To change the pitch of a tail rotor, a sleeve slides along its spinning shaft. The sleeve turns with the shaft at 6,000 rpm and moves 3 mm each way; a servo pushes it through a ball bearing.

The shaft is 6 mm steel. With zero at the middle of the pitch plate, and positive toward the rotor:

- pitch plate: bore 8 mm, from -3 to 3
- bearing: 8 x 16 x 5, from -14 to -9; its inner ring goes on the sleeve, its outer ring must not be touched

The servo can push with 156 N, applied 20 mm off the shaft's axis, and the sleeve must not jam. Expect dust and damp. 100 a year.

Brass C360 slides well on a greased steel shaft and turns cleanly, so the sleeve is its own bearing and needs no liner. It is turned from bar in one piece, with the bore reamed to 6.03 mm.

Off-centre pushing is the risk. The sleeve is guided over its whole 17 mm. With a friction of 0.15, that of greased brass on steel, the share of the push lost is 2 × 0.15 × 20/17 = 0.35, well short of the 1 at which it would lock. Dry, the friction can reach 0.5 and the share 2 × 0.5 × 20/17 = 1.18: the sleeve would jam. So the shaft gets a film of water-resistant grease at assembly, and because dust and damp spoil the film, it is wiped clean and greased afresh before each day's flying.

Both ends are 7.97 mm across, 0.03 under the bores, for retaining compound. Between them a 10.5 mm collar, 6 mm long, spaces plate and bearing and gives each a shoulder to push on. It is low enough to touch only the bearing's inner ring. The wall under the two seats is just under 1 mm, so the seats are bonded: a press fit could close the bore on the shaft.

The part in OpenSCAD (millimetres):

```openscad
// Pitch sleeve.

$fn = 96;

BOND = 0.03;  // play of seats that take retaining compound
TAIL_MOTOR_SHAFT = 6;
PITCH_PLATE_T = 6;
SLIDER_BEARING = [8, 16, 5];  // 688
SLEEVE_COLLAR_D = 10.5;
SLEEVE_COLLAR_L = 6;
SLEEVE_PLAY = 0.03;

SLEEVE_END = -PITCH_PLATE_T / 2 - SLEEVE_COLLAR_L - SLIDER_BEARING[2];
SLEEVE_R = (SLIDER_BEARING[0] - BOND) / 2;
SLEEVE_PROFILE = [
    [SLEEVE_R - 0.3, SLEEVE_END],
    [SLEEVE_R, SLEEVE_END + 0.3],
    [SLEEVE_R, SLEEVE_END + SLIDER_BEARING[2]],
    [SLEEVE_COLLAR_D / 2, SLEEVE_END + SLIDER_BEARING[2]],
    [SLEEVE_COLLAR_D / 2, -PITCH_PLATE_T / 2],
    [SLEEVE_R, -PITCH_PLATE_T / 2],
    [SLEEVE_R, PITCH_PLATE_T / 2 - 0.3],
    [SLEEVE_R - 0.3, PITCH_PLATE_T / 2]
];

module pitch_sleeve() {
    r = (TAIL_MOTOR_SHAFT + SLEEVE_PLAY) / 2;
    rotate_extrude()
        polygon(concat([[r, SLEEVE_END]], SLEEVE_PROFILE, [[r, PITCH_PLATE_T / 2]]));
}

pitch_sleeve();
```
